Pallet forks hook over the upper beam of a lifting frame, and a clamp at the lower beam keeps each from swinging off. This part sits inside the fork's shank, passes under the lower beam and gives the clamp's jaw something to lever against. From the middle of the beam's underside (the beam is 50.8 mm square), the shank's front sheet has its back face 70.4 mm ahead. The shank's side plates are 90.5 mm apart inside and end at the beam's front face. The jaw, 44 mm wide, lies flat on the beam's rear face and reaches 34 mm below the beam. An M10 stud with a hand knob, 7 mm below the beam, draws it forward through the front sheet. Forty a year, used outdoors with gloves on.

A hand gives the knob about 5 N m, which is roughly 2.5 kN in an M10 stud. The jaw needs a heel below the stud, or it would tip instead of pressing on the beam. The plate's rear end is that heel. It lies 25.4 mm behind the beam's middle, in line with the beam's rear face, so the jaw bears squarely on both.

The plate's top is 28 mm below the beam, 21 below the stud. The beam's rounded corner puts the jaw's contact some 13 mm above the stud, so the beam gets about 21/34 of the pull, 1.5 kN, and the heel 1 kN.

It is a flat piece of 6.35 mm S355, laser-cut and welded in. Ahead of the beam it fills the shank, 90.5 mm wide, and backs the front sheet below the knob. Behind the side plates it tapers to 44 mm, the jaw's width, so no corner sticks out.

The part in FreeCAD (millimetres):

```python
"""Fork latch. The origin lies in its top face, 28 mm below the middle of the beam's underside; y points to the rear, z up."""

import FreeCAD as App
import Part
from FreeCAD import Vector

INCH = 25.4
T3 = 3.04
T5 = 4.76
T6 = 6.35
BEAM_TUBE = 2 * INCH
FORK_W = 100
FORK_DEPTH = 48
JAW_W = 44

FORK_FACE = -BEAM_TUBE / 2 - FORK_DEPTH

half, b = FORK_W / 2 - T5, BEAM_TUBE / 2
corners = [(-half, FORK_FACE + T3), (half, FORK_FACE + T3), (half, -b), (JAW_W / 2, b), (-JAW_W / 2, b), (-half, -b)]
outline = Part.makePolygon([Vector(x, y, -T6) for x, y in corners + corners[:1]])
part = Part.Face(outline).extrude(Vector(0, 0, T6))

result = part
Part.show(result)
```
